Four supports hold the table of a small parts feeder over its baseplate. We need 400 a year.

Heights are from the baseplate's underside. The baseplate is 10 mm thick and the table 12 mm; the table's top has to lie at 196 mm. The supports stand at the corners of a rectangle, 130 by 110 mm. Both plates have a countersunk hole for an M5 screw on each support's centre, and the screws are 20 mm long. Valves and tubes fill the space between, so keep each support within a 24 mm square.

The magazine on the table reaches up to 447 mm. A student may push against its top with 100 N. The table must stand level without shims, and teachers may want to clip a tube or a sensor to a support.

Between the plates there are 196 − 12 − 10 = 174 mm, and that is the post's length. If all four are sawn at one stop setting, the table stands level.

I take a 20 mm square profile of 6063-T6 with a 6 mm slot in each side, anodised. The slots take clips for tubes or sensors. The core hole is 4.2 mm, the tapping size for M5, so each end is tapped 14 mm deep with no drilling.

A 20 mm screw leaves 10 mm in the lower end and 8 mm in the upper one.

The push tips the feeder about its longer side. 100 N at 437 mm above the posts' feet gives 44 N m. Over 110 mm that is 400 N, or 200 N for each of two screws, which is little for an M5.

The part in CadQuery (millimetres):

```python
"""Feeder post. It stands on z = 0, which is the baseplate's top, 10 mm above its underside."""

import cadquery as cq

POST, POST_CORE = 20, 4.2
POSTS = {"Short post": 160, "Assembly post": 145, "Feeder post": 174, "Press post": 264}

name = "Feeder post"

side = [(3, 11), (3, 8.2), (5.5, 8.2), (5.5, 6.6), (2.8, 3.9)]
slot = (
    cq.Workplane("XY")
    .polyline(side + [(-x, y) for x, y in side[::-1]])
    .close()
    .extrude(POSTS[name])
)

piece = (
    cq.Workplane("XY")
    .rect(POST, POST)
    .extrude(POSTS[name])
    .edges("|Z")
    .fillet(1.5)
)
for turn in range(0, 360, 90):
    piece = piece.cut(slot.rotate((0, 0, 0), (0, 0, 1), turn))

piece = (
    piece.faces(">Z")
    .workplane(origin=(0, 0, POSTS[name]))
    .hole(POST_CORE)
    .faces(">Z")
    .workplane(origin=(0, 0, POSTS[name]))
    .hole(5, 14)
    .faces("<Z")
    .workplane(origin=(0, 0, 0))
    .hole(5, 14)
)

result = piece
```
